Two of these join the roses of a lever set through the door, so that no screw shows outside. Measure from the top of the outside rose's boss, toward the room.

- The boss is 8.2 mm across, zinc, tapped M4 and 10.2 mm deep. A moving plate sweeps right up to its side.
- M4 screws come from the room side. Their tips lie at 6.3 mm in a 35 mm door and at 16.3 mm in a 45 mm door, and need at least 4 mm of thread.
- The inside rose's boss is at 23.6 mm in the thinnest door.
- The latch frame has 6.4 mm holes for the posts, starting 6 to 11 mm out.
- Loads on each: 330 N pull, and up to 650 N sideways from the latch frame.
- It must be tightened from its free end.
- Yearly need: 200,000.

I make the post by cold heading in C10C steel, with the stud thread rolled, the other end drilled and tapped, and zinc plating. Heading wastes little metal and forms the hexagon in the same run.

The body is 6 mm, to pass the latch frame, and 22.5 mm long, which leaves 1.1 mm to the inside boss in a thin door. Its M4 thread is 17.5 mm deep, so the screw stops 1.3 mm short of the thread's end there, and still enters 6.2 mm in a thick door. A small countersink leads it in.

The 7 mm hexagon takes a socket, and at 8.1 mm across its corners it stays inside the boss. Its flat underside matters: pulled down on the boss, it takes the sideways bending. The stud's 3.5 mm neck alone would see at least 650 x 11 / 4.4 = 1,600 MPa. As drawn, the hexagon doesn't seat: the neck is plain for 1 mm, and the boss's M4 thread runs right to the top and is only about 3.3 mm across inside, so the neck jams in its mouth. I therefore ask the outside rose's designer to open the boss's hole to 4.2 mm for its first 1.2 mm before the parts are made. That clears the neck and leaves the stud 7.8 mm of thread. The seated joint still needs a test in a thick door.

The part in CadQuery (millimetres):

```python
"""Post."""

from math import cos, radians, tan
import cadquery as cq

post_d, post_len, stud_len, stud_neck, post_hex, post_hex_h = 6, 22.5, 9, 1, 7, 2.5
thread_d = 4
thread_pitch = 0.7
tap_drill = 3.3
post_tap = 17.5
tap_run_out = 1.8
post_sink_d = 4.8  # leads the screw in
stud_blank_d = thread_d - 0.65 * thread_pitch


def tapped_hole(depth):
    """A blind M4 hole down from z = 0, with the rest of its tap drill."""
    r, floor = tap_drill / 2, -depth - tap_run_out
    return (
        cq.Workplane("XZ")
        .polyline([(0, 0), (thread_d / 2, 0), (thread_d / 2, -depth), (r, -depth), (r, floor),
                   (0, floor - r * tan(radians(31)))])
        .close()
        .revolve(360, (0, 0, 0), (0, 1, 0))
    )


stud = (
    cq.Workplane("XY")
    .circle(stud_blank_d / 2)
    .extrude(-stud_neck)  # needs the boss's mouth opened to 4.2 mm for 1.2 mm
    .union(cq.Workplane("XY", origin=(0, 0, -stud_len)).circle(thread_d / 2).extrude(stud_len - stud_neck))
)

post = (
    cq.Workplane("XY")
    .circle(post_d / 2)
    .extrude(post_len)
    .faces(">Z")
    .edges()
    .fillet(0.3)
    .union(cq.Workplane("XY").polygon(6, post_hex / cos(radians(30))).extrude(post_hex_h))
    .union(stud)
    .cut(tapped_hole(post_tap).translate((0, 0, post_len)))
    .faces(">Z")
    .edges(cq.selectors.RadiusNthSelector(0))
    .chamfer((post_sink_d - thread_d) / 2)
)

result = post
```
